Steering knuckle for a rover's front left wheel, 60 a year. Origin where kingpin and wheel axis cross; x outward, y rearward, z up.

- Swivels on a vertical pivot unit 84.2 mm high, shims and play included. The pin is 16 mm above it and 12 below.
- Wheel spindle: 24.8 mm spigot along x, its 34 mm collar seated at x = 38; welded.
- Brake plate: two M8 screws at y = ±44, z = 0, on the face x = 38.
- Actuator: pin at (-30, -112), z = 47.1, in a 14 mm bush 10 long, inside a fork with a 10.6 slot. Up to 3,000 N along x.
- Tie rod: M12 bolt at (-50, 96); its joint sits on a face at z = -42.1.
- At 30 degrees of left lock the tie-rod arm must meet a fixed 20 mm peg at (-52.1, 0).
- Wheel load 1,240 N, with kerb blows; mud and salt.

Every interface lies on one of three faces: above the pivot, below it and outboard. One plate bent to a fork provides all three, so no arm has to be welded on. The actuator's slot and bush call for 10 mm.

The actuator twists the fork's back with 3,000 x 0.112 = 336 N m. At 70 mm wide that gives 336,000 / (0.303 x 70 x 10²) = 158 MPa of shear. S355 yields in shear at about 205; S235, at about 135, would not hold.

The legs stand 84.2 apart, bent to a 16 mm radius. The upper one runs forward to the actuator, the lower one back to the tie rod. The lower arm is 36 wide, because its edge must be 18 from its centre line to touch the peg at 30 degrees.

Two rounded ears widen the back to 112 for the brake screws. The kingpin's 16 and 12 mm holes are reamed in line after the spindle is welded, since its heat moves the legs.

The part in build123d (millimetres):

```python
"""Left knuckle."""

import math
from build123d import *

PIN_D = 16
BUSH_FLANGE_T = 3
BOSS_L = 76
KNUCKLE_T = 10  # the back of a knuckle's fork carries the steering torque from one leg to the other
SHIM_T, END_PLAY = 1, 0.1  # each shim is picked from 0.1 to 2 to suit its fork as bent
FORK = BOSS_L / 2 + BUSH_FLANGE_T + END_PLAY + SHIM_T  # half the gap between the fork's legs
SPIGOT_D = 12
LUG_BEND_R, KNUCKLE_W, KNUCKLE_BACK = 16, 70, 38
ARM_BACK = 96
ARM_IN = 50
ARM_R = 18
DRAG_IN, DRAG_AHEAD = 30, 112  # the left knuckle's arm for the actuator
EYE_BUSH_D = 14
ANCHOR_Y = 44
ANCHOR_HOLE = 8.2
ANCHOR_EAR = 24


def tan(degrees):
    return math.tan(math.radians(degrees))


def trimmed(corners, limits, depth=Vector()):
    """An outline cut back until it, and the sheet's depth under it, lies behind each limit."""
    corners = [Vector(p) for p in corners]
    for limit in limits:
        over = [(p - limit.origin).dot(limit.z_dir) + max(depth.dot(limit.z_dir), 0) for p in corners]
        kept = []
        for p, q, u, v in zip(corners, corners[1:] + corners[:1], over, over[1:] + over[:1]):
            kept += [p] * (u <= 1e-6) + ([p + (q - p) * (u / (u - v))] if min(u, v) < -1e-6 and max(u, v) > 1e-6 else [])
        corners = kept
    return corners


def drawn_on(plane, points):
    return [(q.X, q.Y) for q in (plane.to_local_coords(Vector(p)) for p in points)]


def folded(t, face, facets, radius=None, against=(), windows=()):
    """A bent panel from the corners of its facets. The first lies on `face`, with the metal behind it;
    each further facet is a flange, whose first two corners are its bend line."""
    radius, outlines = radius or t, [[Vector(p) for p in corners] for corners in facets]
    normals, bends, set_backs = [face.z_dir], [], [[] for _ in facets]
    for flange, (a, b, *_) in enumerate(outlines[1:], 1):
        base = next(k for k in range(flange) if all(abs((p - outlines[k][0]).dot(normals[k])) < 1e-3 for p in (a, b)))
        line = (b - a).normalized()
        back, on = (max((p - a - line * (p - a).dot(line) for p in outlines[k]), key=abs).normalized() for k in (base, flange))
        normals.append(on.cross(back.cross(normals[base])))
        angle, outward = 180 - back.get_angle(on), on.dot(normals[base]) < 0
        reach = radius + t if outward else -radius
        set_back = abs(reach) * tan(angle / 2)
        set_backs[base].append(Plane(a + back * set_back, z_dir=-back))
        set_backs[flange].append(Plane(a + on * set_back, z_dir=-on))
        hinge = Axis(a + back * set_back - normals[base] * reach, on.cross(back))
        bends.append((base, flange, a + back * set_back, a + on * set_back, hinge, angle))
    flats = []
    for corners, normal, cuts in zip(outlines, normals, set_backs):
        plane = Plane(corners[0], z_dir=normal)
        with BuildSketch(plane) as flat:
            Polygon(*drawn_on(plane, trimmed(corners, [*cuts, *against], normal * -t)), align=None)
            for window in windows:
                if all(abs(plane.to_local_coords(Vector(p)).Z) < 1e-3 for p in window):
                    Polygon(*drawn_on(plane, window), align=None, mode=Mode.SUBTRACT)
        flats.append(flat.sketch)
    with BuildPart() as panel:
        for flat, normal in zip(flats, normals):
            extrude(flat.faces(), amount=t, dir=-normal)
        for base, flange, start, end, hinge, angle in bends:
            line, deep = hinge.direction, normals[base] * -t
            edges = [[sorted((edge @ u - root).dot(line) for u in (0, 1)) for edge in flats[k].edges()
                      if all((edge @ u - root).cross(line).length < 1e-4 for u in (0, 1))] for k, root in ((base, start), (flange, end))]
            for low, high in ((max(p[0], q[0]), min(p[1], q[1])) for p in edges[0] for q in edges[1]):
                if high > low:
                    p, q = start + line * low, start + line * high
                    revolve(Face(Wire.make_polygon([p, q, q + deep, p + deep])), hinge, angle)
    return panel.part


def level(z, up=1):
    return Plane((0, 0, z), (1, 0, 0), (0, 0, up))


def beside(x, left=1):
    return Plane((x, 0, 0), (0, 1, 0), (left, 0, 0))


def pierce(plane, points, d, depth=10):
    """Round holes, square to a panel, in the piece that is being built."""
    for point in points:
        extrude(Face(Wire.make_circle(d / 2, Plane(point, z_dir=plane.z_dir))), amount=depth, both=True, mode=Mode.SUBTRACT)


ARM_LEAN = math.degrees(math.atan2(ARM_IN, ARM_BACK))


def swung(x, y, degrees):
    return Vector(x, y).rotate(Axis.Z, degrees)


SPINDLE_HOLE = 25
LEG_END, ARM_ROOT = -22, 5


def fork(upper):
    """A left knuckle with this outline of its upper leg; the lower leg is the steering arm."""
    half, out, x = KNUCKLE_W / 2, FORK + KNUCKLE_T, KNUCKLE_BACK
    back = [(x, half, out), (x, -half, out), (x, -half, -out), (x, half, -out)]
    heel, tip = half * tan(ARM_LEAN) - ARM_R / math.cos(math.radians(ARM_LEAN)), math.hypot(ARM_IN, ARM_BACK) + ARM_R
    arm = [(heel, -half), *[tuple(swung(u, tip, ARM_LEAN))[:2] for u in (-ARM_R, ARM_R)], (ARM_ROOT, half)]
    with BuildPart() as knuckle:
        add(folded(KNUCKLE_T, beside(x), [back, [*back[:2], *[(u, v, out) for u, v in upper]], [back[3], back[2], *[(u, v, -out) for u, v in arm]]], LUG_BEND_R))
        fillet(knuckle.edges().filter_by(Axis.Z).filter_by(lambda e: e.center().X < 0), 14)
        fillet(knuckle.edges().filter_by(Axis.Z).filter_by_position(Axis.X, ARM_ROOT - 0.1, ARM_ROOT + 0.1), 8)
        with BuildSketch(beside(x)) as ears:
            SlotCenterToCenter(2 * ANCHOR_Y, ANCHOR_EAR)
        extrude(ears.sketch, amount=-KNUCKLE_T)
        pierce(beside(0), [(x, end * ANCHOR_Y, 0) for end in (1, -1)], ANCHOR_HOLE, 2 * KNUCKLE_T)
        pierce(level(0), [(0, 0, out)], PIN_D, 2 * KNUCKLE_T)
        pierce(level(0), [(0, 0, -out)], SPIGOT_D, 2 * KNUCKLE_T)
        pierce(level(0), [(-ARM_IN, ARM_BACK, -out)], 12.2, 2 * KNUCKLE_T)
        pierce(beside(0), [(x, 0, 0)], SPINDLE_HOLE, 2 * KNUCKLE_T)
    return knuckle.part


half, tip = KNUCKLE_W / 2, -DRAG_AHEAD - ARM_R
with BuildPart() as knuckle:
    add(fork([(ARM_ROOT, -half), (ARM_R - DRAG_IN - 4, tip), (-ARM_R - DRAG_IN - 4, tip), (LEG_END, half)]))
    pierce(level(0), [(-DRAG_IN, -DRAG_AHEAD, FORK + KNUCKLE_T)], EYE_BUSH_D, 2 * KNUCKLE_T)

result = knuckle.part
```
